The legs of a small walking toy are hollow, in two halves. This is the half that faces the body, for both left legs. Datum: the hip axis at the joint plane between the halves; seen from the left, x runs to the tail.

- A hexagonal key, 6 mm across flats, comes from the body. It runs from 3.4 mm inward of the joint plane to 2.7 mm outward, with a corner 13° above x. A 2 mm tapping screw enters its end from outside.
- The body's wall is 4 mm inward of the joint plane at the thigh.
- A foot wheel, 18 mm across and 3 wide with a 6.8 mm bore, turns at x 0.5, 33 mm down, centred on the joint plane. A spring presses it inward with 1.1 N.
- The outer half has a 4 mm screw boss on the wheel's axis, ending 5.5 mm outward, and two hexagonal holes, 2.91 mm across flats, at (-1.6, 7.1) and (0, -14).
- The leg swings up to 28° forward and 14° back. It bears 19 N from the floor and a 0.34 N·m twist.
- 400,000 a year.

One screw low in the leg does two jobs here. It closes the halves, and the 6.4 mm tube round its well is the wheel's axle, so no separate pin is needed. The tube crosses the joint plane and ends in a socket that takes the outer half's boss by 0.6 mm. Three ribs beside the wheel take the spring's push.

At the hip a hexagonal socket with 1.25 mm walls fits the key and carries the twist. The hip screw bears on a 1.4 mm floor at its end. It is driven from outside before the outer half goes on, which then hides it.

Two round 3 mm pegs press into the hexagonal holes, touching along six lines, so the grip is even and needs little force. Each is cored with a 1 mm hole against sink.

The shell is moulded ABS with a 1.4 mm wall. Its sole is curved lengthwise and lies 5 mm above the wheel's tread, so toes and heel stay off the floor as the leg swings. The fairing round the wheel hangs lower, to 1.9 mm above the tread, and stays off the floor too.

The model, in CadQuery:

```python
"""Left inner leg. X runs to the tail, Y up, Z outward from the joint plane. It is built as the right one, whose Z runs inward, and mirrored at the end."""

import math
import cadquery as cq

DRAFT = 0.6  # degrees, on ribs, bosses and bores
SKIN_DRAFT = 1.5  # degrees, where a shell meets its parting
SHUT_DRAFT = 3  # degrees, in notches and windows, where the mould's halves shut on each other
PLAY = 0.2
LEAD_IN = 0.35
SCREW_HOLE = 2.3
SCREW_SEAT = 1.4
BOSS, WELL, WELL_TUBE = 4, 4.3, 6.4  # a screw's boss, the well that sinks its head
PEG_L = 2.4
SPIGOT, RIB = 0.6, 1.1  # how far a boss enters its mate; a rib's thickness
LEG_WALL = 1.4
THIGH_INSIDE = 3.4
LEG_LOBES = [(-0.2, -1, 10.1, 12.1, 3.5, 2.05, 3, 1),  # thigh
             (-0.2, -14.5, 9, 10.5, 3.5, 2.3, 2.6, 1.8),  # shin
             (-0.1, -34.5, 12.8, 17.6, 9.2, 2.35, 2.2, 1.8),  # foot
             (-7.8, -36.5, 7, 9.6, 9, 2.2, 3.1, 1),  # side toes
             (-9.3, -36.5, 7.7, 10.4, 4.4, 2.2, 2.6, 0.9)]  # middle toe
SOLE, SOLE_R, SOLE_EDGE = -37, 170, (1.6, 4)  # the sole is rockered; its edge is rounded by so much at the toes and at the heel
FAIRING = -0.4, -34.5, 10.8, 5.8, 8
WHEEL_AT, WHEEL_D, WHEEL_W = (0.5, -33), 18, 3
FOOT_BOSS = 5.5  # the screw's well, which is also the wheel's axle, reaches so far into the outer shell
LEG_PEGS, LEG_PEG = ((-1.6, 7.1), (0, -14)), 3  # places; across
KEY_AF, KEY_TOP, KEY_WALL = 6, 2.7, 1.25  # the hexagonal key of a hip, its end beyond the leg's seam, and its socket's wall
CARRIER_WAY = 133

LEAN = math.tan(math.radians(SKIN_DRAFT))


def lobe(u, v, h, a, b, c, n, m):
    """A rounded body of half sizes a, b, c. n and m: 2 is an ellipse, more is fuller, less is pointed."""
    p, q, s = abs(u / a) + 1e-9, abs(v / b) + 1e-9, abs(h / c)
    flat = (p**n + q**n) ** (1 / n)
    r = (flat**m + s**m) ** (1 / m)
    return (r - 1) / math.hypot((flat / r) ** (m - 1) * math.hypot((p / flat) ** (n - 1) / a, (q / flat) ** (n - 1) / b), (s / r) ** (m - 1) / c)


def blend(a, b, width):
    """Two forms joined with a fillet."""
    return min(a, b) - max(1 - abs(a - b) / width, 0) ** 3 * width / 6


def trim(a, b, width):
    """What two forms share, with its edge rounded."""
    return -blend(-a, -b, width)


def step(t):
    return (1 + math.tanh(t)) / 2


def reach(form, start, way, wall, guess):
    """How far it is from start along way to the form's surface, or to that of its room."""
    off = lambda t: form(start[0] + way[0] * t, start[1] + way[1] * t, way[2] * t) + wall
    a, fa = guess, off(guess)
    stride = -math.copysign(min(max(1.5 * abs(fa), 0.1), 1), fa)
    b, fb = a + stride, off(a + stride)
    while fa * fb > 0 and b > 0:
        a, fa, b, fb = b, fb, b + stride, off(b + stride)
    while abs(fb) > 2e-4 and abs(b - a) > 1e-4 and fa * fb < 0:
        c = b - fb * (b - a) / (fb - fa)
        fc = off(c)
        a, fa = (b, fb) if fb * fc < 0 else (a, fa / 2)
        b, fb = c, fc
    return b


def stations(count, close=(), end=1.1):
    """Places from -end to end across a skin (its parting is at 1), closer together about each (place, width, gain) of close."""
    fine = [end * (k / 550 - 1) for k in range(1101)]
    run = [0]
    for t in fine[1:]:
        run.append(run[-1] + (1 + sum(gain * math.exp(-(((t - at) / width) ** 2)) for at, width, gain in close)) / (1 + t * t / 2))
    places, i = [], 1
    for k in range(count):
        s = run[-1] * k / (count - 1)
        while i < 1100 and run[i] <= s:
            i += 1
        places.append(fine[i] - (run[i] - s) / (run[i] - run[i - 1]) * end / 550)
    return places


def skin(form, middle, along, across, wall=0, spread=(0, 0), floor=0):
    """The solid of a form from Z = floor up: a loft through sections that fan out from middle, one at each place of across."""
    sections, far = [], 3
    for v in across:
        points, lengths = [], []
        for u in along:
            s = 1 + u * u + v * v
            way = 2 * u / s, 2 * v / s, (2 - s) / s
            start = middle[0] + spread[0] * way[0], middle[1] + spread[1] * way[1]
            t = reach(form, start, way, wall, lengths[-1] if lengths else far)
            lengths.append(t)
            points.append(cq.Vector(start[0] + way[0] * t, start[1] + way[1] * t, way[2] * t))
        far = lengths[0]
        sections.append(cq.Wire.assembleEdges([cq.Edge.makeSpline(points, parameters=along)]))
    surface = cq.Solid.makeLoft(sections).Faces()[0]
    block = cq.Solid.makeBox(200, 200, 100, cq.Vector(middle[0] - 100, middle[1] - 100, floor))
    return cq.Workplane(obj=min(block.split(surface).Solids(), key=lambda half: len(half.Faces())))


def leg_form(x, z, h):
    d = 99
    for cx, cz, a, b, c, n, m, width in LEG_LOBES:
        d = blend(d, lobe(x - cx, z - cz, h, a, b, c, n, m), width)
    fx, fz, a, b, c = FAIRING
    toes, heel = SOLE_EDGE
    d = trim(d, SOLE + x * x / (2 * SOLE_R) - z, toes + (heel - toes) * step((x - 7) / 3))
    return blend(d, lobe(x - fx, z - fz, h, a, b, c, 2, 2), 0.6) + LEAN * h


def leg_skin(wall=0):
    """The inner half of a leg, bulging toward +Z."""
    if wall:
        along, across = stations(40, end=1.2), stations(70, end=1.2)
    else:
        along, across = stations(110, [(-0.55, 0.4, 1.4)]), stations(150, [(-0.6, 0.3, 2)])
    return skin(leg_form, (-0.5, -15), along, across, wall, spread=(3, 17), floor=-wall / 10)


def pin(d, root, tip, at=(0, 0), draft=DRAFT, mouth=0):
    """A round boss, peg or bore along Z. mouth flares its root, as a bore's lead-in."""
    way, lean = math.copysign(1, tip - root), math.tan(math.radians(draft))
    r = lambda z: d / 2 + abs(tip - z) * lean
    points = [(0, root)]
    if mouth:
        points.append((r(root) + mouth, root))
    points += [(r(root + way * mouth), root + way * mouth), (d / 2, tip), (0, tip)]
    return cq.Workplane("XZ", origin=(*at, 0)).polyline(points).close().revolve(360, (0, 0), (0, 1))


def hex_prism(af, root, tip):
    """A hexagon along Z, turned as the hip's key is."""
    root_af = af + 2 * abs(tip - root) * math.tan(math.radians(DRAFT))
    return (
        cq.Workplane(origin=(0, 0, tip))
        .polygon(6, 2 * af / math.sqrt(3))
        .workplane(offset=root - tip)
        .polygon(6, 2 * root_af / math.sqrt(3))
        .loft(ruled=True)
        .rotate((0, 0, 0), (0, 0, 1), CARRIER_WAY)
    )


def wheel_rib(length, root, tip):
    """A wall from the wheel's axis outward, along X."""
    grow = 2 * abs(tip - root) * math.tan(math.radians(DRAFT))
    return (
        cq.Workplane(origin=(length / 2, 0, tip))
        .rect(length, RIB)
        .workplane(offset=root - tip)
        .rect(length + grow, RIB + grow)
        .loft(ruled=True)
    )


def make_right_inner_leg():
    """The inner shell is screwed on the hip's key, and its screw well is the wheel's axle."""
    wall = 15
    room = leg_skin(LEG_WALL)
    rib = wheel_rib(4.7, wall, WHEEL_W / 2)
    for angle in (90, 210, 330):
        room = room.cut(rib.rotate((0, 0, 0), (0, 0, 1), angle).translate((*WHEEL_AT, 0)))
    room = room.cut(pin(WELL_TUBE, wall, -FOOT_BOSS - SPIGOT, WHEEL_AT))
    for at in LEG_PEGS:
        room = room.cut(pin(LEG_PEG + 0.5, wall, 0, at))

    wheel_slot = pin(WHEEL_D + 4 * PLAY, -1, WHEEL_W / 2 + 1.5 * PLAY, WHEEL_AT, draft=SHUT_DRAFT).cut(pin(10.4, -1, 3, WHEEL_AT, draft=0))
    shell = leg_skin().cut(room).cut(wheel_slot)

    shell = (
        shell.union(pin(WELL_TUBE, 0.5, -FOOT_BOSS - SPIGOT, WHEEL_AT))
        .cut(pin(BOSS + PLAY, -FOOT_BOSS - SPIGOT, -FOOT_BOSS, WHEEL_AT, mouth=LEAD_IN))
        .cut(pin(SCREW_HOLE, -FOOT_BOSS, SCREW_SEAT - FOOT_BOSS, WHEEL_AT))
    )
    for at in LEG_PEGS:
        shell = (
            shell.union(pin(LEG_PEG, 0, 0.5 - PEG_L, at, draft=0))
            .union(pin(LEG_PEG - 0.4, 0.5 - PEG_L, -PEG_L, at, draft=20))
            .cut(pin(LEG_PEG / 3, -PEG_L, LEG_WALL + 0.2, at))  # cored against sink
        )

    key_socket = hex_prism(KEY_AF + 0.02, THIGH_INSIDE + 0.5, -KEY_TOP)
    foot_well = pin(WELL, wall, SCREW_SEAT - FOOT_BOSS, WHEEL_AT)
    return (
        shell.union(hex_prism(KEY_AF + 2 * KEY_WALL, THIGH_INSIDE - 0.7, -KEY_TOP - SCREW_SEAT))
        .cut(pin(SCREW_HOLE, -KEY_TOP - SCREW_SEAT, -KEY_TOP))
        .cut(key_socket)
        .cut(foot_well)
    )


part = make_right_inner_leg()

result = part.mirror("XY")
```
